Base of a 2.1 kg round floor-cleaning robot. Datum: floor under its centre; x left, y rearward, z up (mm).
- Upper shell: screw posts meet at z 34, (±60, −119), (±137, −14), (±134, 52), (±52, 132).
- Drive housings: screwed at z 23, (±101, −63), (±106, 50.5), (±115, −30). Tyres 62 × 16 at (±115, 10).
- Battery 74 × 67 × 19, centre y −51, changed from below; plug above it at y −65.5. Its door has two tongues in front and screws at (±45.5, −35).
- Caster at y −109: dish 35.5, washer on z 23, 4 mm stem grooved at z 41.7 to 43.6; 16 N sideways.
- Brush drives: 22 mm spigots at (±94, −88); screwed at z 29, (±58, −96.2), (±71.7, −58.6).
- Bumper: slides 3.5 on the shell's posts at (±60, −119); its two levers turn at (±28, −126), their springs hook on pins at (±48.5, −107), z 29.5.
- Charging pads: under the floor, screwed at (±31, −95.5); solder tags pass up through it at (±31, −116).
- Suction tube 38 × 19 at y 10, screwed from below at (±54, 10); bin rests on z 18.
- Fan: y 115, base z 16; duct above it screwed at z 43, (±39, 115); exhaust duct screwed at z 23, (102, 100), (56, 108).
- Circuit board: z 47, (±42, −121), (±30, −62).
- Floor sensors 10.2 × 5.8 at (0, −135.5), (±124, −50).
- Switch cut-out 19.4 × 13 at (109, 69); 8 mm charging jack, rear right, z 25.5.
- Flame-retardant round the battery.
- 50,000 a year.

Dozens of seats at fixed places, 50,000 times a year, call for one moulding. The battery decides the material: flame-retardant PC-ABS.

The floor is 2.5 mm thick with its underside at z 11.5. Ribs 3 mm high stiffen its rear. The battery bay is a box open below; its 2 mm roof at z 35 leaves 2 mm over the pack for foam, and a 44 × 24 mm hatch in it gives finger and thumb access to the plug.

The caster's stem turns in 12 mm of plain bore, which takes the side load. Above that, four fingers parted by 1 mm slits snap into the groove, so no fastener is needed. Hollow posts rise to z 34 and take the shell's screws from below. Tall bosses are cored from underneath to avoid sink marks. The wheel openings leave 2 mm outside the tyres and reach inboard under the drives.

The part in CadQuery (millimetres):

```python
"""Chassis."""

import math
import cadquery as cq

WALL = 2
SKIN = 2.5  # wall of floor, shell, panel and lid
THIN = 1.6  # wall of small mouldings
RIB = 1.4
DRAFT = 0.7
GATE_ROOM = 0.6  # for the vestige of a gate
BOSS_D, PILOT_D, CLEAR_D = 6, 2.3, 3.2  # for 2.9 screws
SMALL_BOSS_D = 4.6
SMALL_PILOT_D = 1.7
PILOT_DEPTH, SMALL_PILOT_DEPTH = 9.5, 6
CORE_D, SMALL_CORE_D = 3.6, 2.6  # tall bosses are cored from the other side
CUP_D, CUP_BORE = 10.4, 7  # hollow foot that takes a boss or a screw's head
LEAD_IN = 0.3
LAND = 2.8
SIDES = (1, -1)  # left, right


def tan(degrees):
    return math.tan(math.radians(degrees))


def polar(r, degrees, about=(0, 0)):
    return about[0] + r * math.cos(math.radians(degrees)), about[1] + r * math.sin(math.radians(degrees))


def both(*points):
    """Each point on the left side and on the right."""
    return [(s * x, y) for x, y in points for s in SIDES]


RIM_Z, RIM_R, WALL_DRAFT = 74.5, 154, 2  # the wall widens downward from the rim
FOOT_Z, REAR_Y = 16.5, 15  # lower edge and front end of the rear wall
BRUSH_AT = (94, -88)


def wall_r(z):
    return RIM_R + (RIM_Z - z) * tan(WALL_DRAFT)


UNDER_Z = 11.5
FLOOR_Z = UNDER_Z + SKIN
NOSE_R, WAIST_X, WAIST_Y = 143, 150, -20  # the floor stands back from the bumper
DISH_R, LIP_Z = 150, 18.5
SLEEVE_AT = (60, -119)  # these two shell posts also carry the bumper
SHELL_POSTS = both(SLEEVE_AT, (137, -14), (134, 52), (52, 132))
POST_Z = 34  # where chassis and shell posts meet
MOUNT_Z = 23  # top of the bosses under wheel covers and exhaust duct
PACK_W = 74
PACK_L = 67
PACK_Y = -51
BAY_W, BAY_L, BAY_Z = PACK_W + 2, PACK_L + 2, 35
DOOR_LAP, DOOR_SCREWS, DOOR_CUP_D, DOOR_PLAY = 2.2, both((45.5, -35)), 9, 0.25
TONGUE_X, TONGUE_W, TONGUE_L, TONGUE_T = 26, 14, 2.8, 1.2  # two tongues carry the door's front edge
DOOR_FRONT = PACK_Y - BAY_L / 2 - DOOR_LAP + DOOR_PLAY
PACK_SOCKET_AT, HATCH_SIZE = (0, -65.5), (44, 24)  # the socket faces down; finger and thumb reach it through the bay's roof
LEAD_SLOT_W, LEAD_LOOP_Y = 12, (-36, -22)  # the pack's lead is stowed through this slot
PAD_AT = (31, -116)
PAD_L = 24
PAD_LEG_W = 4
PAD_HOLE = PAD_L - 3.5
PAD_SCREWS = both((PAD_AT[0], PAD_AT[1] + PAD_HOLE))
CLIFF_PLACES = [((0, -135.5), 0), ((124, -50), 90), ((-124, -50), 90)]
CLIFF_L = 10.2
CLIFF_W = 5.8
CLIFF_Z = 19
CLIFF_SCREW = 10.5
ROCKER_AT, ROCKER_Z, ROCKER_CUT, ROCKER_WELL = (109, 69), UNDER_Z + 5, (19.4, 13), (24, 18)  # 21 x 15 rocker switch in a 2 mm panel
JACK_ANGLE = 135
JACK_R = 149.5
JACK_Z = 25.5
JACK_THREAD = 8
FLOOR_RIBS = [(-70, 70, 34, 34), (-70, 70, 48, 48), (-24, -24, 30, 66), (24, 24, 30, 66), (-124, -46, 84, 84), (-76, -76, 84, 122)]  # x0, x1, y0, y1
FLOOR_RIB_Z = 17
LEVER_AT = (28, -126)
LEVER_Z = 24
LEVER_T = 3
LEVER_TOP = LEVER_Z + LEVER_T
LEVER_ANCHOR = (48.5, -107)
LEVER_SPRING_Z = 29.5
HOOK_PIN_D = 2
TRACK, AXLE_Y, WHEEL_R, WHEEL_W = 230, 10, 31, 16
ARM_X = 88
PIVOT_AT = (-60, -7)
PIVOT_Y = AXLE_Y + PIVOT_AT[0]
COVER_NECK_X = 111
COVER_FEET = [(101, -63), (106, 50.5), (115, -30)]
BRUSH_TURN = 160
BRUSH_PLATE_Z = 29
BRUSH_MOUNTS = [(31, s * 20) for s in SIDES]
SKIRT_D = 22
CASTER_Y = -109
CASTER_WELL_D, CASTER_WELL_Z, SOCKET_Z = 38, 23, 43
FINGERS_Z, FINGER_SLIT, SLIT_DRAFT = 35, 1, 3  # the stem turns in 12 mm of plain bore; above it four fingers snap into its groove
STEM_D = 4
GROOVE_L = 1.9
BARB_D = 3.4
GROOVE_TOP = SOCKET_Z + 0.6  # the fingers have snapped in before the washer seats
MOUTH_L = 15
MOUTH_Y = 10
THROAT_W = 34
NOZZLE_SCREWS = both((54, 0))
BIN_W = 148
BIN_L = 78
BIN_R = 8
BIN_Y = 33
BIN_Z = 18
BIN_TOP = 58
BIN_DRAFT = 2
BIN_FEET = both((54, 60))
PORT_H = 9
PORT_Z = 49
SEAL_W = 4
WELL_NOTCH_W = 74
WELL_SHIFT = 0.4
GASKET_SET = 2.7
FAN_AT = (0, 115)
FAN_Z = 16
VOLUTE_AT, VOLUTE_R = (-1.5, -2.5), 31.5
FAN_OUTLET_W = 20
FAN_OUTLET_Y = VOLUTE_AT[1] - VOLUTE_R
DUCT_Z, DUCT_SCREWS = 43, both((39, FAN_AT[1]))
EXHAUST_X = 44
EXHAUST_FEET = [(102, 100), (56, 108)]
BOARD_Z = 47
BOARD_POSTS = both((42, -121), (30, -62))


def oblong(width, length, z0, z1, draft=DRAFT, r=0, at=(0, 0)):
    """A block laid out at z0 and extruded to z1; it shrinks on the way by the draft, and r rounds its corners."""
    outline = cq.Sketch().rect(width, length)
    if r:
        outline = outline.vertices().fillet(r)
    return cq.Workplane(origin=(at[0], at[1], z0)).placeSketch(outline).extrude(z1 - z0, taper=draft)


def box(x0, x1, y0, y1, z0, z1, draft=DRAFT, r=0):
    return oblong(x1 - x0, y1 - y0, z0, z1, draft, r, ((x0 + x1) / 2, (y0 + y1) / 2))


def bar(start, end, width, z0, z1, draft=DRAFT):
    """A bar with round ends, centred on start and end."""
    middle = ((start[0] + end[0]) / 2, (start[1] + end[1]) / 2, z0)
    angle = math.degrees(math.atan2(end[1] - start[1], end[0] - start[0]))
    return cq.Workplane(origin=middle).slot2D(math.dist(start, end) + width, width, angle).extrude(z1 - z0, taper=draft)


def turned(*section, at=((0, 0),)):
    """A section drawn in radius and height, revolved about z and set at each of the points."""
    solid = cq.Workplane("XZ").polyline(section).close().revolve(360, (0, 0, 0), (0, 1, 0)).val()
    return cq.Workplane().pushPoints(at).eachpoint(lambda place: solid.moved(place))


def discs(d, points, z0, z1, draft=DRAFT):
    """Round posts of diameter d at z0, which shrink toward z1 by the draft."""
    return turned((0, z0), (d / 2, z0), (d / 2 - abs(z1 - z0) * tan(draft), z1), (0, z1), at=points)


def bores(d, points, mouth, floor):
    """Holes along z with a lead-in at the mouth. A deep one is drafted down to a straight land at its floor."""
    way = math.copysign(1, floor - mouth)
    run = max(abs(floor - mouth) - LEAD_IN - LAND, 0)
    r = d / 2 + run * tan(DRAFT)
    taper = [(r, mouth + way * LEAD_IN), (d / 2, floor - way * LAND)] if run > 1 else [(d / 2, mouth + way * (LEAD_IN + run))]
    return turned((0, mouth), (r + LEAD_IN, mouth), *taper, (d / 2, floor), (0, floor), at=points)


def bosses(body, points, foot, top, small=False, far=None):
    """Screw bosses that stand on a wall; far is the wall's other face, from which tall ones are cored."""
    d, pilot, depth, core = (SMALL_BOSS_D, SMALL_PILOT_D, SMALL_PILOT_DEPTH, SMALL_CORE_D) if small else (BOSS_D, PILOT_D, PILOT_DEPTH, CORE_D)
    body = body.union(discs(d, points, top, foot, -DRAFT))
    body = body.cut(bores(pilot, points, top, top - depth if far else foot - 0.8))
    if far:
        body = body.cut(discs(core, points, far, top - (depth + THIN)))
    return body


def cups(body, points, foot, top):
    """Hollow feet, open at the foot, with a screw hole in their top."""
    return (
        body.union(discs(CUP_D, points, FLOOR_Z, top))
        .cut(discs(CUP_BORE, points, foot, top - WALL))
        .cut(discs(CLEAR_D, points, top - WALL, top, 0))
    )


def brush_point(side, point):
    """Where a point of a brush drive lies in the robot."""
    x, y = polar(math.hypot(*point), BRUSH_TURN + side * math.degrees(math.atan2(point[1], point[0])), BRUSH_AT)
    return side * x, y


def door(z0, z1, grow=0.0):
    plate = oblong(BAY_W + 2 * (DOOR_LAP + grow), BAY_L + 2 * (DOOR_LAP + grow), z0, z1, 0, 3 + grow, (0, PACK_Y))
    return plate.union(bar(*DOOR_SCREWS, DOOR_CUP_D + 1.5 + 2 * grow, z0, z1, 0))


def nozzle_tube(z0, z1, grow=0.0):
    return oblong(THROAT_W + 2 * grow, MOUTH_L + 2 * grow, z0, z1, 0, 2 + grow, (0, MOUTH_Y))


def wheel_opening(side):
    wheel_x = (TRACK - WHEEL_W) / 2 - 2, (TRACK + WHEEL_W) / 2 + 2
    corners = [(ARM_X - 3, PIVOT_Y + 2), (COVER_NECK_X - 2, PIVOT_Y + 2), (COVER_NECK_X - 2, AXLE_Y - WHEEL_R - 2.5), (wheel_x[1], AXLE_Y - WHEEL_R - 2.5),
               (wheel_x[1], AXLE_Y + WHEEL_R + 2.5), (wheel_x[0], AXLE_Y + WHEEL_R + 2.5), (wheel_x[0], AXLE_Y + 18), (ARM_X - 3, AXLE_Y + 18)]
    outline = cq.Workplane(origin=(0, 0, UNDER_Z)).polyline([(side * x, y) for x, y in corners]).close()
    return outline.extrude(SKIN).edges("|Z").fillet(1)


edge_r, lip_r = wall_r(FOOT_Z) - 0.4, wall_r(FOOT_Z) - SKIN - 0.3
fan_centre = (FAN_AT[0] + VOLUTE_AT[0], FAN_AT[1] + VOLUTE_AT[1])

# floor, with a dished rim that the shell's rear wall stands on
dish = turned(
    (0, UNDER_Z), (DISH_R, UNDER_Z), (edge_r, FLOOR_Z), (edge_r, FOOT_Z), (lip_r - THIN, FOOT_Z), (lip_r - THIN, FLOOR_Z), (0, FLOOR_Z)
).intersect(box(-200, 200, REAR_Y, 200, UNDER_Z, FOOT_Z, 0))
lip = (
    cq.Workplane(origin=(0, 0, FOOT_Z))
    .circle(lip_r)
    .circle(lip_r - THIN)
    .extrude(LIP_Z - FOOT_Z)
    .intersect(box(-200, 200, REAR_Y + SKIN + WALL + 0.6, 200, FOOT_Z, LIP_Z, 0))
)
chassis = (
    cq.Workplane(origin=(0, 0, UNDER_Z))
    .circle(NOSE_R)
    .extrude(SKIN)
    .union(box(-WAIST_X, WAIST_X, WAIST_Y, REAR_Y + 10, UNDER_Z, FLOOR_Z, 0, 3))
    .union(dish)
    .union(lip)
)
for x0, x1, y0, y1 in FLOOR_RIBS:
    chassis = chassis.union(bar((x0, y0), (x1, y1), RIB, FLOOR_Z, FLOOR_RIB_Z, 0))
chassis = cups(chassis, SHELL_POSTS, UNDER_Z, POST_Z)

# battery bay, open below, with a rebate for its door
bay = oblong(BAY_W + 2 * WALL, BAY_L + 2 * WALL, FLOOR_Z, BAY_Z + WALL, r=4, at=(0, PACK_Y)).faces(">Z").edges().fillet(1.5 * WALL)
bay_foot = cq.selectors.BoxSelector(
    (-BAY_W / 2 - WALL - 1, PACK_Y - BAY_L / 2 - WALL - 1, FLOOR_Z + WALL - 0.1),
    (BAY_W / 2 + WALL + 1, PACK_Y + BAY_L / 2 + WALL + 1, FLOOR_Z + WALL + 0.1),
    boundingbox=True,
)
bay = door(FLOOR_Z, FLOOR_Z + WALL, WALL).union(bay).edges(bay_foot).fillet(WALL / 2)
chassis = (
    chassis.union(bay)
    .union(discs(DOOR_CUP_D + 0.5 + 2 * WALL, DOOR_SCREWS, FLOOR_Z, FLOOR_Z + SKIN + WALL))
    .cut(oblong(BAY_W, BAY_L, FLOOR_Z, BAY_Z, r=2, at=(0, PACK_Y)).faces(">Z").edges().fillet(WALL / 2))
    .cut(door(UNDER_Z, FLOOR_Z))
    .cut(oblong(6, 2 * GATE_ROOM, UNDER_Z, FLOOR_Z, 0, at=(0, PACK_Y + BAY_L / 2 + DOOR_LAP)))  # relieved at the door's gate
    .union(discs(BOSS_D, DOOR_SCREWS, MOUNT_Z + 3, FLOOR_Z + SKIN, -DRAFT))
    .cut(discs(DOOR_CUP_D + 0.5, DOOR_SCREWS, FLOOR_Z, FLOOR_Z + SKIN))
    .cut(bores(PILOT_D, DOOR_SCREWS, FLOOR_Z + SKIN, MOUNT_Z + 1.5))
    .cut(oblong(*HATCH_SIZE, BAY_Z, BAY_Z + WALL, 0, 4, PACK_SOCKET_AT))
    .cut(box(-LEAD_SLOT_W / 2, LEAD_SLOT_W / 2, PACK_SOCKET_AT[1], LEAD_LOOP_Y[1] + 2.5, BAY_Z, BAY_Z + WALL, 0, 2))
)

# pockets ahead of the bay, open above, on whose floors the door's tongues lie
seat_z, seat_top = FLOOR_Z - TONGUE_T - 0.1, FLOOR_Z + WALL + 0.5
flare = (seat_top - seat_z) * tan(DRAFT)
for at in both((TONGUE_X, DOOR_FRONT - TONGUE_L / 2 - 0.3)):
    chassis = chassis.cut(oblong(TONGUE_W + 0.6 + 2 * flare, TONGUE_L + 0.4 + 2 * flare, seat_top, seat_z, at=at))

# caster well and socket
caster = [(0, CASTER_Y)]
well_r = CASTER_WELL_D / 2 + WALL
well_foot = cq.selectors.BoxSelector(
    (-well_r - 1, CASTER_Y - well_r - 1, FLOOR_Z - 0.1), (well_r + 1, CASTER_Y + well_r + 1, FLOOR_Z + 0.1), boundingbox=True
)
chassis = (
    chassis.union(discs(2 * well_r, caster, FLOOR_Z, CASTER_WELL_Z + WALL).faces(">Z").edges().fillet(1.5 * WALL))
    .edges("%CIRCLE")
    .edges(well_foot)
    .fillet(WALL / 2)
)
chassis = (
    chassis.union(box(-6, 6, CASTER_Y + CASTER_WELL_D / 2 - 1.5 * WALL, PACK_Y - BAY_L / 2 - 0.5, FLOOR_Z, CASTER_WELL_Z + WALL))  # joins the battery bay
    .union(discs(STEM_D + 2 * WALL + 0.5, caster, CASTER_WELL_Z + WALL, FINGERS_Z))
    .union(discs(STEM_D + 2 * RIB, caster, FINGERS_Z, SOCKET_Z))
    .cut(discs(CASTER_WELL_D, caster, UNDER_Z, CASTER_WELL_Z).faces(">Z").edges().fillet(WALL / 2))
)

# the caster's socket up to the barb's lead-in
stem_r = STEM_D / 2
chassis = chassis.cut(
    turned(
        (0, CASTER_WELL_Z), (stem_r + 0.45, CASTER_WELL_Z), (stem_r + 0.2, CASTER_WELL_Z + LEAD_IN),
        (stem_r + 0.04, GROOVE_TOP - GROOVE_L), (BARB_D / 2, SOCKET_Z - 0.7), (0, SOCKET_Z - 0.7), at=caster,
    )
)
chassis = chassis.cut(
    turned((0, SOCKET_Z - 1), (BARB_D / 2, SOCKET_Z - 1), (BARB_D / 2, SOCKET_Z - 0.35), (stem_r, SOCKET_Z), (0, SOCKET_Z), at=caster)
)  # a pull of about 5 N frees it

# slits part the socket's fingers, and widen upward; their inner ends lean into the bore
flare = (SOCKET_Z - FINGERS_Z) * tan(SLIT_DRAFT)
inner, outer = stem_r - 0.1 - flare, stem_r + RIB + 1 + flare
blade = box(inner, outer, -FINGER_SLIT / 2 - flare, FINGER_SLIT / 2 + flare, SOCKET_Z, FINGERS_Z, SLIT_DRAFT)
for k in range(4):
    chassis = chassis.cut(blade.rotate((0, 0, 0), (0, 0, 1), 90 * k).translate((0, CASTER_Y, 0)))

# cliff sensor pockets
for at, turn in CLIFF_PLACES:
    frame = oblong(CLIFF_L + 3.4, CLIFF_W + 3.4, FLOOR_Z, CLIFF_Z, r=1)
    window = oblong(CLIFF_L + 0.5, CLIFF_W + 0.5, CLIFF_Z, UNDER_Z)
    chassis = chassis.union(frame.rotate((0, 0, 0), (0, 0, 1), turn).translate((*at, 0)))
    chassis = chassis.cut(window.rotate((0, 0, 0), (0, 0, 1), turn).translate((*at, 0)))
    chassis = bosses(chassis, [polar(CLIFF_SCREW, turn, at)], FLOOR_Z, CLIFF_Z, small=True)

# charging pads
chassis = chassis.union(discs(SMALL_BOSS_D, PAD_SCREWS, LIP_Z + 1, FLOOR_Z, -DRAFT))
chassis = chassis.cut(bores(SMALL_PILOT_D, PAD_SCREWS, UNDER_Z, LIP_Z - 0.3))
for x, y in both(PAD_AT):
    chassis = chassis.cut(oblong(PAD_LEG_W + 0.4, 2, UNDER_Z, FLOOR_Z, 0, at=(x, y + 0.6)))

# wheel modules, brush drives and bumper levers
for side in SIDES:
    chassis = chassis.cut(wheel_opening(side))
chassis = bosses(chassis, both(*COVER_FEET) + EXHAUST_FEET, FLOOR_Z, MOUNT_Z)
chassis = chassis.cut(discs(SKIRT_D + 0.4, both(BRUSH_AT), UNDER_Z, FLOOR_Z, 0))
chassis = bosses(chassis, [brush_point(s, p) for s in SIDES for p in BRUSH_MOUNTS], FLOOR_Z, BRUSH_PLATE_Z, far=UNDER_Z)
chassis = bosses(chassis, both(LEVER_AT), FLOOR_Z, LEVER_TOP + 0.3, far=UNDER_Z)
chassis = chassis.union(discs(3.6, both(LEVER_ANCHOR), FLOOR_Z, LEVER_TOP))
chassis = chassis.union(discs(HOOK_PIN_D, both(LEVER_ANCHOR), LEVER_TOP, LEVER_SPRING_Z + 2.5))

# main board
chassis = bosses(chassis, BOARD_POSTS[:2], FLOOR_Z, BOARD_Z, far=UNDER_Z)
chassis = bosses(chassis, BOARD_POSTS[2:], BAY_Z + WALL, BOARD_Z)

# nozzle slot, the bin's feet, and the kerb under its well
nozzle_screws = [(x, y + MOUTH_Y) for x, y in NOZZLE_SCREWS]
chassis = (
    chassis.union(nozzle_tube(FLOOR_Z, BIN_Z - GASKET_SET, WALL + 0.2 + SEAL_W))  # the gasket's seat
    .cut(nozzle_tube(UNDER_Z, FLOOR_Z - 0.3, 0.2 + SEAL_W))
    .cut(nozzle_tube(UNDER_Z, BIN_Z, WALL + 0.2))
    .union(discs(SMALL_BOSS_D, nozzle_screws, BIN_Z, FLOOR_Z, -DRAFT))
    .cut(bores(SMALL_PILOT_D, nozzle_screws, UNDER_Z, BIN_Z - 1.2))
    .union(discs(3, BIN_FEET, FLOOR_Z, BIN_Z))
)
gap = 0.5 - (BIN_TOP - FOOT_Z) * tan(BIN_DRAFT)
kerb, well = [
    oblong(BIN_W + 2 * grow, BIN_L + 2 * grow, FLOOR_Z, FOOT_Z - 0.2, 0, BIN_R + grow, (0, BIN_Y + WELL_SHIFT))
    for grow in (gap + WALL, gap)
]
chassis = chassis.union(kerb.cut(well))
back = BIN_Y + BIN_L / 2
chassis = chassis.union(box(1 - WELL_NOTCH_W / 2, WELL_NOTCH_W / 2 - 1, back + 0.2, back + 2.4, FLOOR_Z, PORT_Z - PORT_H / 2 - SEAL_W - 0.5))

# fan seat
for angle in (90, 160, 215, 20):
    chassis = chassis.union(bar(polar(VOLUTE_R + 1.2, angle, fan_centre), polar(VOLUTE_R + 4, angle, fan_centre), 1.8, FLOOR_Z, MOUNT_Z))
chassis = bosses(chassis, DUCT_SCREWS, FLOOR_Z, DUCT_Z, far=UNDER_Z)
sill_at = (EXHAUST_X + THIN / 2, FAN_AT[1] + FAN_OUTLET_Y + FAN_OUTLET_W / 2)
chassis = chassis.union(oblong(THIN, FAN_OUTLET_W, FLOOR_Z, FAN_Z - 0.3, 0, at=sill_at))  # sill under the fan's outlet

# main switch and charging jack
chassis = (
    chassis.union(oblong(ROCKER_WELL[0] + 2 * WALL, ROCKER_WELL[1] + 2 * WALL, FLOOR_Z, ROCKER_Z + WALL, r=3.5, at=ROCKER_AT))
    .cut(oblong(*ROCKER_WELL, UNDER_Z, ROCKER_Z, r=1.5, at=ROCKER_AT))
    .cut(oblong(*ROCKER_CUT, ROCKER_Z, ROCKER_Z + WALL, 0, at=ROCKER_AT))
)
jack_r, jack_top_r = JACK_THREAD / 2 + 0.1, JACK_THREAD / 2 + 0.5
lean = math.degrees(math.asin((jack_top_r - jack_r) / 20))
jack_slot = (
    cq.Workplane("YZ", origin=(JACK_R - 1, 0, 0))
    .moveTo(*polar(jack_r, -lean, (0, JACK_Z)))
    .lineTo(*polar(jack_top_r, -lean, (0, JACK_Z + 20)))
    .lineTo(*polar(jack_top_r, 180 + lean, (0, JACK_Z + 20)))
    .lineTo(*polar(jack_r, 180 + lean, (0, JACK_Z)))
    .threePointArc((0, JACK_Z - jack_r), polar(jack_r, -lean, (0, JACK_Z)))
    .close()
    .extrude(4)
)
jack_plate = box(JACK_R - 0.2, JACK_R + 2.6, -10, 10, FLOOR_Z, JACK_Z + 8)
chassis = chassis.union(jack_plate.rotate((0, 0, 0), (0, 0, 1), JACK_ANGLE))
chassis = chassis.cut(jack_slot.rotate((0, 0, 0), (0, 0, 1), JACK_ANGLE))

result = chassis
```
